- This is the moving column of a hydraulic jack that raises a crane boom: 70 kN along its axis, 280 mm of travel. Heights count from its foot.
- Cylinder bore 63 mm. A guide of 58 mm bore, with a rubber seal, is passed over the upper end at assembly.
- Piston parts, from below: circlip DIN 471 45 x 1.75; washer 45 x 55 x 3, its underside at 6 mm; cup seal 48 x 63 x 10 in an 11 mm space; back-up ring, 48 mm bore, 4 mm high; guide collar, M52 x 1.5 inside, 19 mm high, with 0.5 mm chamfers.
- Boom pin: 22 mm, centre at 458 mm. Its fork is 54 mm wide, the cheeks reach 15 mm from the pin's centre, and 35 mm around that centre is free.
- Runs in oil below, workshop air above.
- 1,200 a year.

Buckling does not decide the diameter: by Euler, a 57.8 mm column 458 mm long buckles at about 5 MN, so it would yield long before. The piston's steps do. They climb from 45 to 48 to 52 mm, and the body must still be wide enough to leave a shoulder above the collar. The cup passes on 29 kN of the 70 kN, and the shoulder meets the collar on 418 mm², which takes that at about 70 MPa.

I turn it from solid C45 bar, cross-drill it and grind the body. A relief 3 mm wide under the shoulder lets the collar screw right home.

The top 34 mm narrows to 52 mm, leaving 1 mm on each side in the fork. A 10 mm cone below it leads the guide's seal onto the body. The pin hole is 22.5 mm for a free fit, 18 mm below the top. The pin bears on it with 70,000 / (22 x 52) = 61 MPa.

The model, in CadQuery:

```python
"""Ram."""

import cadquery as cq

RAM_D, RAM_PLAY, RAM_L, EYE_D, EYE_L, EYE_CONE = 58, 0.2, 476, 52, 34, 10
PIN_HOLE = 22.5
PIN_DROP = 18
PISTON_SEAT_D, COLLAR_H, BACKUP_H, CUP_H, CUP_WASHER_T, CUP_WASHER_Z = 48, 19, 4, 10, 3, 6
CUP_ROOM = 1  # the cup's housing is this much longer than the cup, so its lips stay free
COLLAR_THREAD_D = 52
COLLAR_RELIEF_D = 49.6
COLLAR_RELIEF_W = 3
CLIP_SEAT_D = 45
CLIP_GROOVE_D = 42.5
CLIP_GROOVE_W = 1.85
STEP_Z = CUP_WASHER_Z + CUP_WASHER_T
BACKUP_Z = STEP_Z + CUP_H + CUP_ROOM
COLLAR_Z = BACKUP_Z + BACKUP_H
SHOULDER_Z = COLLAR_Z + COLLAR_H


def make_ring(inner, outer, height):
    return cq.Workplane("XY").circle(outer / 2).circle(inner / 2).extrude(height)


RAM_R, SEAT_R, CLIP_R = (RAM_D - RAM_PLAY) / 2, (PISTON_SEAT_D - 0.05) / 2, (CLIP_SEAT_D - 0.05) / 2
RAM_FOOT = [(CLIP_R - 1, 0), (CLIP_R, 1), (CLIP_R, STEP_Z), (SEAT_R - 0.8, STEP_Z), (SEAT_R, STEP_Z + 1), (SEAT_R, COLLAR_Z),
            (COLLAR_THREAD_D / 2 - 1, COLLAR_Z), (COLLAR_THREAD_D / 2, COLLAR_Z + 1), (COLLAR_THREAD_D / 2, SHOULDER_Z), (RAM_R, SHOULDER_Z)]
RAM_EYE = [(RAM_R, RAM_L - EYE_L - EYE_CONE), (EYE_D / 2, RAM_L - EYE_L), (EYE_D / 2, RAM_L - 1), (EYE_D / 2 - 1, RAM_L)]

ram = (
    cq.Workplane("XZ")
    .polyline([(0, 0), *RAM_FOOT, *RAM_EYE, (0, RAM_L)])
    .close()
    .revolve(360, (0, 0, 0), (0, 1, 0))
)
clip_groove = make_ring(CLIP_GROOVE_D, RAM_D, CLIP_GROOVE_W).translate((0, 0, CUP_WASHER_Z - CLIP_GROOVE_W))
collar_relief = make_ring(COLLAR_RELIEF_D, RAM_D, COLLAR_RELIEF_W).translate((0, 0, SHOULDER_Z - COLLAR_RELIEF_W))
pin_hole = (
    cq.Workplane("YZ", origin=(0, 0, RAM_L - PIN_DROP))
    .circle(PIN_HOLE / 2)
    .extrude(RAM_D, both=True)
)

result = ram.cut(clip_groove).cut(collar_relief).cut(pin_hole)
```
